Floor, front and rear of a controller case, 380 x 255 x 121 mm; a lid adds top and sides and bears a 1.8 kg pump. Datum: middle of the lower front edge (x right, y rear, z up). On the floor stand a vacuum pump, M4 at (-138, 220) and (-22, 190); a valve block, M4 at (52, 60) and (138, 44); a circuit board on standoffs at x = -140 and 0, y = 55 and 125; a mains supply, M3 at x = 61.5 and 138.5, y = 130.5 and 235.5; an earth stud at (165, 205); and a partition's foot, screwed at (21, 140) and (21, 235). M12 hose couplings pass the front at x = ±20.25 and ±60.75, z = 58, and the rear at x = -25, z = 105. The rear also takes a 27.5 x 47.5 mm mains inlet at x = 150, z = 75, and cables with a 10 mm and a 6 mm hose at x = -100, z = 95. Hoses may leak. The case stands on 3 mm feet on the lid of another mains controller, whose front lies 30 mm further back and holds a mains switch. 80 yearly.

One 1.5 mm sheet, laser-cut and bent, makes all three walls without a seam at the floor's front or rear. It is powder coated against leaks, but masked round the earth stud's hole, so that the stud meets bare metal.

The front wall ends in a ledge 16 mm deep, just under the lid. It stiffens the wall, carries the lid's front edge near the pump, and takes two tapping screws. Lips 16 mm high along the sides take the lid's other screws; reliefs at their ends let them bend up. Lips and ledge are bent first, while the sheet is still open, then front and rear.

Leaks must not stay near the mains. Six 6 mm drain holes lie in the front part of the floor, under the hoses, and the supply's four holes are for screws long enough to hold it up on sleeves. Without a drip tray, the three drain holes at y = 78 would drip on to the controller below, whose lid leaves a 0.5 mm gap above the front with the mains switch. The three at y = 14 miss that front by 16 mm, but would drip on to the front edge of the machine's roof, where a 4 mm gap lets leaks down on to the gantry. The lips' reliefs and the floor's open corners can leak too. So the designer of the controller below is asked for a drip tray, stuck to that controller's lid under this case's feet. It measures 400 x 275 mm inside a tight 8 mm rim, and so reaches 10 mm past the case on every side. Its front 40 mm stand out before the controller below; there, at the right and away from the mains switch, a 10 mm hose leads from its floor down to an open bottle. The case must not be used without this tray, which is not drawn yet. Couplings get 12.5 mm holes, and the cables and the two rear hoses share a 25 mm hole for a grommet.

The part in CadQuery (millimetres):

```python
"""Wash tray."""

import cadquery as cq

BOTH = (-1, 1)
CLEARANCE = {2.9: 3.4, 3: 3.4, 4: 4.5}  # ISO 273 medium
CASE_HOLE = (25, 21)


def corners(a, b):
    return [(i * a / 2, j * b / 2) for i in BOTH for j in BOTH]


def row(count, pitch, middle=0):
    return [middle + (k - (count - 1) / 2) * pitch for k in range(count)]


SKIN_T = 1.5
BEND_R = 2
BOARD_INSET = 5
INLET_CUT = (27.5, 47.5)
CASE_LIP = 16
LIP_IN = 32
CASE_LEDGE = 16
WASH_CASE = (380, 255, 121)
WASH_PORTS, WASH_PORT_Z = row(4, 40.5), 58
CASE_BOARD, CASE_BOARD_AT = (150, 80), (-70, 90)
# each unit's middle and the pitches of its tapped holes
CASE_SUPPLY = ((100, 183), (105, 77))
WASH_VALVES, VACUUM_PUMP = ((95, 52), (16, 86)), ((-80, 205), (30, 116))
CASE_INLET = (150, 75)
CASE_GROMMET = (-100, 95)
CASE_EARTH_AT = (165, 205)
EXHAUST_PORT = (-25, 105)
PARTITION = (30, 92)
WASH_DRAINS = [(x, y) for x in (-160, 12, 165) for y in (14, 78)]
PARTITION_SCREWS = [(PARTITION[0] - 9, y) for y in (140, 235)]
LEDGE_SCREWS = [(x, 10) for x in row(2, 180)]


def channel(plane, a, b, left, right, length):
    """A bent sheet from a to b, with its two sides standing up to the heights left and right."""
    t, r = SKIN_T, BEND_R + SKIN_T
    return (
        plane.moveTo(a, left)
        .lineTo(a, r)
        .tangentArcPoint((a + r, 0), relative=False)
        .lineTo(b - r, 0)
        .tangentArcPoint((b, r), relative=False)
        .lineTo(b, right)
        .lineTo(b - t, right)
        .lineTo(b - t, r)
        .tangentArcPoint((b - r, t), relative=False)
        .lineTo(a + r, t)
        .tangentArcPoint((a + t, r), relative=False)
        .lineTo(a + t, left)
        .close()
        .extrude(length)
    )


def board_holes(size, middle=(0, 0)):
    return [(middle[0] + a, middle[1] + b) for a, b in corners(size[0] - 2 * BOARD_INSET, size[1] - 2 * BOARD_INSET)]


def unit_holes(unit):
    """A unit's holes on the sheet, where its terminals face the front."""
    (x, y), holes = unit
    return [(x + b, y - a) for a, b in corners(*holes)]


(w, d, h), t = WASH_CASE, SKIN_T
inner, top = w / 2 - t, h - t - 0.5
ledge = h - t
bend = BEND_R + t
front = ledge - bend - 1

# Front, floor and rear in one sheet; the front ends in a ledge
tray = channel(cq.Workplane("YZ", origin=(1 - inner, 0, 0)), 0, d, front, top, 2 * inner - 2)
tray = tray.union(
    cq.Workplane("YZ", origin=(t - inner, 0, 0))
    .moveTo(0, front)
    .lineTo(0, ledge - bend)
    .tangentArcPoint((bend, ledge), relative=False)
    .lineTo(CASE_LEDGE, ledge)
    .lineTo(CASE_LEDGE, ledge - t)
    .lineTo(bend, ledge - t)
    .tangentArcPoint((t, ledge - bend), relative=False)
    .lineTo(t, front)
    .close()
    .extrude(2 * (inner - t))
)

# reliefs, in which the lips are bent up
relief = bend + 2
tray = tray.cut(
    cq.Workplane("XY")
    .pushPoints([(s * (inner - relief / 2), d / 2) for s in BOTH])
    .rect(relief, d - 2 * LIP_IN + 4)
    .extrude(t)
)
tray = tray.union(
    channel(cq.Workplane("XZ", origin=(0, d - LIP_IN, 0)), -inner, inner, CASE_LIP, CASE_LIP, d - 2 * LIP_IN)
)

# Holes for the lid's screws, through both lips
tray = tray.cut(
    cq.Workplane("YZ", origin=(-inner, 0, 0))
    .pushPoints([(y, CASE_LIP - 6) for y in (40, d - 40)])
    .circle(2.3 / 2)
    .extrude(2 * inner)
)

# Rear: grommet, exhaust and mains inlet
rear = cq.Workplane("XZ", origin=(0, d, 0))
tray = tray.cut(rear.pushPoints([CASE_GROMMET]).circle(CASE_HOLE[0] / 2).extrude(t))
tray = tray.cut(rear.pushPoints([EXHAUST_PORT]).circle(12.5 / 2).extrude(t))
tray = tray.cut(rear.center(*CASE_INLET).rect(*INLET_CUT).extrude(t).edges("|Y").fillet(1))

# Floor
for points, hole in (
    (board_holes(CASE_BOARD, CASE_BOARD_AT), 4.2),
    ([CASE_EARTH_AT], 4),
    (unit_holes(WASH_VALVES)[::3] + unit_holes(VACUUM_PUMP)[::3], CLEARANCE[4]),
    (unit_holes(CASE_SUPPLY), CLEARANCE[3]),
    (PARTITION_SCREWS, CLEARANCE[2.9]),
    (WASH_DRAINS, 6),  # they need a drip tray under the case's feet
):
    tray = tray.cut(cq.Workplane("XY").pushPoints(points).circle(hole / 2).extrude(t))

# Ledge and front
tray = tray.cut(
    cq.Workplane("XY", origin=(0, 0, ledge - t)).pushPoints(LEDGE_SCREWS).circle(2.3 / 2).extrude(t)
)
tray = tray.cut(
    cq.Workplane("XZ", origin=(0, t, 0))
    .pushPoints([(x, WASH_PORT_Z) for x in WASH_PORTS])
    .circle(12.5 / 2)
    .extrude(t)
)

result = tray
```
